For the mock V8 of a toy truck we need the crank that moves eight pistons. Datum: the crank's axis in the middle of the engine, x rearward.

- Cylinders stand in pairs at x = ±3.65 and ±10.95 mm. Each pair's two rods run side by side; each is 1.2 mm thick, with a 3.6 mm eye that clips on through a 3.05 mm mouth.
- Stroke: 8.8 mm. Neighbouring pairs should move in opposition.
- Piston skirts, 5.8 mm across, come down to 5.1 mm from the axis and must not be touched.
- Front bearing: a 2.8 mm hole from x = -16.7 to -19.6.
- Rear drive: a hexagon socket, 3.1 mm across flats, from x = 17.0, 3.2 mm deep. The crank slips in by hand.
- Room: 8 mm radius.
- 98 rpm; 11 mN m if a finger stops the pistons.
- 100,000 a year.

Opposed pairs put the four pins 180 degrees apart in turn. All their axes then lie in one plane, and a simple two-part mould opens there. Pins at 90 degrees would need slides or a stepped parting.

The throw is half the stroke, 4.4 mm. Each pin is 3.4 mm across, for 0.2 mm of play in the rods' eyes, and 2.9 mm long for two 1.2 mm rods. ABS is enough: with 11/4.4 = 2.5 N on a pin, bending stays near 8 MPa in the thin webs.

The skirts dip past the webs, so straight webs are no use. Each one is 1.85 mm thick and 5.2 wide, and is cranked toward its pins, which leaves 0.85 mm to the skirts. The webs reach 7.0 mm from the axis.

A 2.6 mm nose runs in the front bearing. The rear stub is a 3.0 mm hexagon, 2.6 mm long with a chamfered end. It stops 0.6 mm short of the socket's bottom, which leaves room for the gate mark on its end.

The model, in FreeCAD:

```python
"""Crankshaft. Four pins, opposed in turn; a nose in front and a hexagon stub behind."""

import math
import FreeCAD as App
import Part
from FreeCAD import Vector

PLAY = 0.2  # running fits
LEAD_IN = 0.3
GATE_ROOM = 0.6
CRANK_DRIVE_X = -1.6
COUPLING_X = -4.8
STUB_AF = 3.0
ENGINE_X = -21.8
BORE_PITCH = 7.3
BORES = [(k - 1.5) * BORE_PITCH for k in range(4)]
THROW = 4.4
CONROD_T = 1.2
CRANKPIN_D = 3.4
CRANK_NOSE_D = 2.6
WEB_W, WEB_T, WEB_KNEE, WEB_END = 5.2, 1.85, 3.8, 16.0  # each web is cranked toward its pins, and so stays 0.85 from the skirts that dip past it
BANK_HALF_L = 16.9


def prism(points, way):
    """Extrudes the polygon through the points."""
    return Part.Face(Part.makePolygon(points + points[:1])).extrude(way)


def lay(solid, x, z=0.0):
    """Lays an upright solid along x, with its base at x and its axis at height z."""
    solid.Placement = App.Placement(Vector(x, 0, z), App.Rotation(Vector(1, 1, 1), 120))
    return solid


def turn(r, start, end, z=0.0):
    """A cylinder along x from start to end, with its axis at height z."""
    return lay(Part.makeCylinder(r, end - start), start, z)


def peg(d, start, end):
    """A round peg toward -x with a lead-in at its end."""
    tip = lay(Part.makeCone(d / 2 - 0.3, d / 2, 0.3), end)
    return turn(d / 2, end + 0.3, start).fuse(tip)


reach, rear = THROW + WEB_W / 2, COUPLING_X - ENGINE_X
upper = [(-0.1 - WEB_T, THROW - WEB_W / 2 + 0.3), (-0.1 - WEB_T, reach + 1), (-0.1, reach + 1), (-0.1, WEB_KNEE)]
web = upper + [(-x, -z) for x, z in upper]
webs = []
for k in range(5):
    points = [Vector(x + (k - 2) * BORE_PITCH, -WEB_W, -z * (-1) ** k) for x, z in web]
    webs.append(prism(points, Vector(0, 2 * WEB_W, 0)))

r = WEB_W / 2
a, b = Vector(-WEB_END, r, -THROW), Vector(-WEB_END, r, THROW)
c, d = Vector(-WEB_END, -r, THROW), Vector(-WEB_END, -r, -THROW)
slot = Part.Wire([
    Part.LineSegment(a, b).toShape(),
    Part.Arc(b, Vector(-WEB_END, 0, reach), c).toShape(),
    Part.LineSegment(c, d).toShape(),
    Part.Arc(d, Vector(-WEB_END, 0, -reach), a).toShape(),
])
crank = webs[0].multiFuse(webs[1:]).common(Part.Face(slot).extrude(Vector(2 * WEB_END, 0, 0)))

for k, x in enumerate(BORES):
    cheek, gap = WEB_W / 2 - 0.3, CONROD_T + 1.25 * PLAY
    z = THROW * (-1) ** k
    pin = turn(CRANKPIN_D / 2, x - gap, x + gap, z).multiFuse([
        turn(cheek, x - gap - 0.8, x - gap, z),
        turn(cheek, x + gap, x + gap + 0.8, z),
    ])
    crank = crank.fuse(pin).removeSplitter()

crank = crank.fuse(turn(2.1, 2 * PLAY - BANK_HALF_L, -2 * BORE_PITCH)).removeSplitter()
crank = crank.fuse(peg(CRANK_NOSE_D, -2 * BORE_PITCH, -BANK_HALF_L - 2.4)).removeSplitter()
crank = crank.fuse(turn(2.3, 2 * BORE_PITCH, rear)).removeSplitter()

stub_end = CRANK_DRIVE_X - ENGINE_X - GATE_ROOM
corner_r = STUB_AF / 2 / math.cos(math.radians(30))
angles = [math.radians(30 + 60 * i) for i in range(6)]
hexagon = [Vector(rear, corner_r * math.cos(t), corner_r * math.sin(t)) for t in angles]
crank = crank.fuse(prism(hexagon, Vector(stub_end - rear, 0, 0))).removeSplitter()
crank = crank.makeChamfer(LEAD_IN, [e for e in crank.Edges if e.CenterOfMass.x > stub_end - 0.01])

result = crank
Part.show(result)
```
